Design the central block of an air-operated double diaphragm pump. It guides the shaft and contains the air valve. X runs along the shaft from its middle, Y backwards, Z up; sizes in mm.

- Bush seats at both ends: 25 for the shaft, plus a 22x30x6 seal; 20 for pistons at Y28 Z41; 12 for pilot pins at Y0 Z41, bushes 30 long.
- Air covers with gaskets: faces at X±54, six M8 screws on 112, the top one at Z56; two 5 mm dowels at Y±52 Z15; air passes at Y28 Z16.5 through 22x9.
- Valve plate, 43.4x64.4: underside at Z26, centred on Y18.5. Three 5x22 ports at 9 pitch on Y28, exhaust in the middle; three pilot ports at 8.5 pitch on Y0. Four M4 screws at X±15, Y9.5 and Y46.5.
- Valve cover, 67x92: face at Z60, centred on Y12; six M5 screws at X±28, Y-24, Y12 and Y48.
- G1/2 supply in front, G3/4 exhaust forwards and down, M8 earth terminal.

Air reaches 8.4 bar. Expect acid splashes. We need 5,000 a year.

Air ducts have to run between heavy bosses for bushes and screws. I therefore cast the block in A356 by gravity die casting, with cores, then machine it from several sides and epoxy coat it against splashes.

The exhaust plenum is cored through from both ends, inside an outer wall about 6 mm thick. The valve cavity is 44 × 65 mm and leaves 32 mm of metal towards each end, enough for the 30 mm pin bushes.

The body is a drum 140 mm across. Its flat for the valve cover is only 69 mm long, and the ends stay round, because the M8 thread at Z56 would break out through a flat at Z60.

Pilot air reaches the back of each piston through a drilling and a groove in the end face, 4 mm wide and 2 mm deep. The air cover gasket closes the groove, so no slanting hole is needed. The valve plate's seal lies in a recess 1 mm deep, with bare metal round it for the plate to seat on.

The part in CadQuery (millimetres):

```python
"""Centre housing."""

from math import atan2, cos, degrees, hypot, pi, radians, sin, tan
import cadquery as cq

CAST_DRAFT = 1.5
HOUSING_X = 54
SHAFT_D = 22
HUB_SCREW_R = 56
DOWEL_D = 5
DOWELS = [(-52, 15), (52, 15)]
HUB_SCREWS = [(HUB_SCREW_R * sin(k * pi / 3), HUB_SCREW_R * cos(k * pi / 3)) for k in range(6)]
DRUM_R = 70
LID_Z = 60
LID_W = 67
LID_L = 92
LID_Y = 12
LID_SCREWS = [(x, LID_Y + y) for x in (-28, 28) for y in (-36, 0, 36)]
NOTCH_W = LID_W + 2
NOTCH_Y = -36.5
FRONT_Y = -72
AIR_IN_Z = 48
EARTH_Z = -10
G12_D = 20.96
G34_D = 26.44
EXHAUST_Z, EXHAUST_ANGLE, EXHAUST_REACH = -26, 45, 61
EXHAUST_WAY = cq.Vector(0, -cos(radians(EXHAUST_ANGLE)), -sin(radians(EXHAUST_ANGLE)))
EXHAUST = cq.Plane(cq.Vector(0, 0, EXHAUST_Z) + EXHAUST_WAY * EXHAUST_REACH, (1, 0, 0), EXHAUST_WAY)
AIR_IN = cq.Plane((0, FRONT_Y, AIR_IN_Z), (1, 0, 0), (0, -1, 0))
CAVITY = (44, 65, 6.5)
CAVITY_Y = 18.5
FLOOR_Z = 26
MAIN_Y = 28
VALVE_Z = 41
MAIN_PORTS = (9, 5, 22)
PILOT_PORTS = (8.5, 2.5, 5)
SEAL_T = 1
SEAL_ROOM = 0.5
SEAL_R = 3.5
SEAL_LOBES = [(29, 11, 0), (11, 20, 10), (31, 30, MAIN_Y)]  # width, length, place
DUCT_Z, AIR_DUCT, PILOT_Z, PILOT_DRILL, PILOT_RISER, PILOT_GROOVE = 16.5, (22, 9, 3), 21, 4, 3.3, 2
PLATE_SCREWS = [(x, MAIN_Y + y) for x in (-15, 15) for y in (-18.5, 18.5)]
PISTON_D = 18
PIN_D = 8
SHAFT_BUSH, PISTON_BUSH, PIN_BUSH = (SHAFT_D, 25, 20, 28, 1.5), (PISTON_D, 20, 20, 22, 1), (PIN_D, 12, 30, 16, 2)
GLAND_D, GLAND_H, LEAD_IN = 30, 8, 0.5
BUSH_SEATS = [((0, 0), SHAFT_BUSH[1], GLAND_D, GLAND_H),  # place, seat, counterbore and its depth
              ((MAIN_Y, VALVE_Z), PISTON_BUSH[1], PISTON_BUSH[3] + 0.5, PISTON_BUSH[4] + PILOT_GROOVE),
              ((0, VALVE_Z), PIN_BUSH[1], PIN_BUSH[3] + 0.5, PIN_BUSH[4])]
HUB_TAP, LID_TAP, PLATE_TAP, EARTH_TAP = (8, 6.8, 15, 17), (5, 4.2, 12.5, 14), (4, 3.3, 8.3, 9.5), (8, 6.8, 16, 18)
AIR_IN_TAP = (G12_D, 19, 16, 20)
EXHAUST_TAP = (G34_D, 24.5, 28, 32)
SUPPLY_HOLE = (13, 64)
DOWEL_HOLE = (DOWEL_D, 4.8, 7, 8)  # reamed size, drill, reamed depth, drilled depth


def revolved(*points):
    """A round body about Z from its half section."""
    return cq.Workplane("XZ").polyline(points).close().revolve(360, (0, 0, 0), (0, 1, 0)).val()


def peg(start, way, d, length, draft):
    """A drafted round boss or cored hole, d across at its start."""
    return cq.Solid.makeCone(d / 2, d / 2 - length * tan(radians(draft)), length, start, way)


def drilled(d, depth):
    """A blind hole down from z = 0, with the drill's point."""
    return revolved((0, 0), (d / 2, 0), (d / 2, -depth), (0, -depth - d / 2 * tan(radians(20))))


def tapped(thread, drill, thread_depth, depth):
    return revolved((0, 0), (thread / 2, 0), (thread / 2, -thread_depth), (drill / 2, -thread_depth),
                    (drill / 2, -depth), (0, -depth - drill / 2 * tan(radians(20))))


def rounded(width, length, radius):
    return cq.Sketch().rect(width, length).vertices().fillet(radius).reset()


def drafted(sketch, plane, depth, draft):
    """A body going down from the plane, narrowing by the draft."""
    top = sketch.reset().faces().val().outerWire()
    bottom = top.offset2D(-depth * tan(radians(draft)), "intersection")[0].moved(cq.Location((0, 0, -depth)))
    return cq.Solid.makeLoft([top, bottom]).moved(cq.Location(plane))


def housing_end_rooms():
    """Cored from the +X end: the exhaust plenum, a pocket over it, and the air ducts, of which the front one is blind."""
    end_x = HOUSING_X + 2
    end = cq.Plane.named("YZ", (end_x, 0, 0))
    boss = cq.Wire.assembleEdges([
        cq.Edge.makeLine(cq.Vector(-10, 0, 0), cq.Vector(0, 0, 0)),
        cq.Edge.makeLine(cq.Vector(0, 0, 0), cq.Vector(10, 0, 0)),
    ]).offset2D(8)[0]
    plenum = (
        cq.Sketch()
        .circle(DRUM_R - 6)
        .push([(0, 7 + DRUM_R)]).rect(3 * DRUM_R, 2 * DRUM_R, mode="s").reset().clean()
        .circle(GLAND_D / 2 + 4.5, mode="s").clean()
        .parray(HUB_SCREW_R + 10, 30, 360, 6).face(boss, mode="s").reset().clean()
        .vertices()
        .filter(lambda v: v.Y > 6 or v.Y < -1 and v.Center().Length > DRUM_R - 6)
        .fillet(4)
    )
    rooms = cq.Workplane(obj=drafted(plenum, end, end_x, 1))
    for y in (-MAIN_Y, MAIN_Y):
        duct_end = cq.Plane.named("YZ", (end_x, y, DUCT_Z))
        rooms = rooms.union(drafted(rounded(*AIR_DUCT), duct_end, HOUSING_X - MAIN_PORTS[0] + MAIN_PORTS[1], 1))
    pocket = (
        cq.Sketch()
        .polygon([(-16, 26), (-16, 41), (-31, 41), (-33, 55), (-45, 44), (-38, 26), (-16, 26)])
        .vertices()
        .fillet(4)
    )
    return rooms.union(drafted(pocket, end, HOUSING_X - 10, CAST_DRAFT))


def housing_top_rooms():
    """Cored from above: two chamber ports, the exhaust port between them, and the pilot's vent groove."""
    pitch, width, length = MAIN_PORTS
    top = FLOOR_Z + 2
    rooms = cq.Workplane(obj=drafted(rounded(PILOT_RISER, 24, 1), cq.Plane.named("XY", (0, 10, top)), 6, 2))
    for x, bottom in ((-pitch, DUCT_Z - 2), (0, 2), (pitch, DUCT_Z - 2)):
        rooms = rooms.union(drafted(rounded(width, length, 1.5), cq.Plane.named("XY", (x, MAIN_Y, top)), top - bottom, 1))
    return rooms


def housing_casting():
    """The drum with its lid seat, its port faces and its cored rooms."""
    lid_seat = drafted(rounded(LID_W, LID_L, 8), cq.Plane.named("XY", (0, LID_Y, LID_Z)), 32, -CAST_DRAFT)
    front_pad = drafted(rounded(56, 48, 3), cq.Plane.named("XZ", (0, FRONT_Y, 5)), 9, -3)
    notch = (
        cq.Workplane("XY")
        .box(NOTCH_W, 2 * DRUM_R, 12, centered=(True, False, False))
        .translate((0, NOTCH_Y, LID_Z))
    )
    end = housing_end_rooms()
    return (
        cq.Workplane("YZ")
        .circle(DRUM_R)
        .extrude(HOUSING_X, both=True)
        .union(lid_seat)
        .union(front_pad)
        .union(peg(AIR_IN.toWorldCoords((0, 0, -36)), AIR_IN.zDir, 31, 36, CAST_DRAFT))
        .union(peg(EXHAUST.toWorldCoords((0, 0, -24)), EXHAUST.zDir, 37, 24, CAST_DRAFT))
        .cut(notch)
        .cut(end)
        .cut(end.mirror("YZ"))
        .cut(housing_top_rooms())
        .union(peg(cq.Vector(0, FRONT_Y + 3, EARTH_Z), cq.Vector(0, 1, 0), 17, 20, CAST_DRAFT))
    )


def housing_end_cuts():
    """Machined from the +X end: bush seats with lead-ins, screw and dowel holes, and the pilot's way to the back of the piston."""
    lead = LEAD_IN / tan(radians(30))
    rise = VALVE_Z - PILOT_Z
    cuts = (
        cq.Workplane("XY")
        .center(MAIN_Y / 2, (PILOT_Z + VALVE_Z) / 2)
        .slot2D(hypot(MAIN_Y, rise) + PILOT_DRILL, PILOT_DRILL, degrees(atan2(rise, MAIN_Y)))
        .extrude(-PILOT_GROOVE)
    )
    for (y, z), seat, bore, depth in BUSH_SEATS:
        bush_seat = revolved((0, 0), (bore / 2 + LEAD_IN, 0), (bore / 2, -lead), (bore / 2, -depth), (seat / 2 + LEAD_IN, -depth),
                             (seat / 2, -depth - lead), (seat / 2, -HOUSING_X), (0, -HOUSING_X))
        cuts = cuts.union(bush_seat.moved(cq.Location((y, z, 0))))
    for size, places in ((HUB_TAP, HUB_SCREWS), (DOWEL_HOLE, DOWELS)):
        for y, z in places:
            cuts = cuts.union(tapped(*size).moved(cq.Location((y, z, 0))))
    cuts = cuts.union(drilled(PILOT_DRILL, HOUSING_X - PILOT_PORTS[0] + 1).moved(cq.Location((0, PILOT_Z, 0))))
    return cq.Workplane(obj=cuts.val().moved(cq.Location(cq.Plane.named("YZ", (HOUSING_X, 0, 0)))))


lid_tap, plate_tap, end = tapped(*LID_TAP), tapped(*PLATE_TAP), housing_end_cuts()

housing = housing_casting().cut(
    cq.Workplane("XY", origin=(0, CAVITY_Y, FLOOR_Z)).placeSketch(rounded(*CAVITY)).extrude(DRUM_R)
)
for width, length, y in SEAL_LOBES:  # the seal lies in a recess, so the valve plate seats on metal
    lobe = rounded(width + 2 * SEAL_ROOM, length + 2 * SEAL_ROOM, SEAL_R + SEAL_ROOM)
    housing = housing.cut(cq.Workplane("XY", origin=(0, y, FLOOR_Z)).placeSketch(lobe).extrude(-SEAL_T))
housing = housing.cut(end).cut(end.mirror("YZ"))
for x in (-PILOT_PORTS[0], PILOT_PORTS[0]):
    housing = housing.cut(drilled(PILOT_RISER, FLOOR_Z - PILOT_Z).moved(cq.Location((x, 0, FLOOR_Z))))
for x, y in LID_SCREWS:
    housing = housing.cut(lid_tap.moved(cq.Location((x, y, LID_Z))))
for x, y in PLATE_SCREWS:
    housing = housing.cut(plate_tap.moved(cq.Location((x, y, FLOOR_Z))))
for hole in (tapped(*AIR_IN_TAP), drilled(*SUPPLY_HOLE)):  # G1/2 port
    housing = housing.cut(hole.moved(cq.Location(AIR_IN)))
housing = housing.cut(tapped(*EARTH_TAP).moved(cq.Location(cq.Plane.named("XZ", (0, FRONT_Y, EARTH_Z)))))
housing = housing.cut(tapped(*EXHAUST_TAP).moved(cq.Location(EXHAUST)))  # G3/4 port

result = housing
```
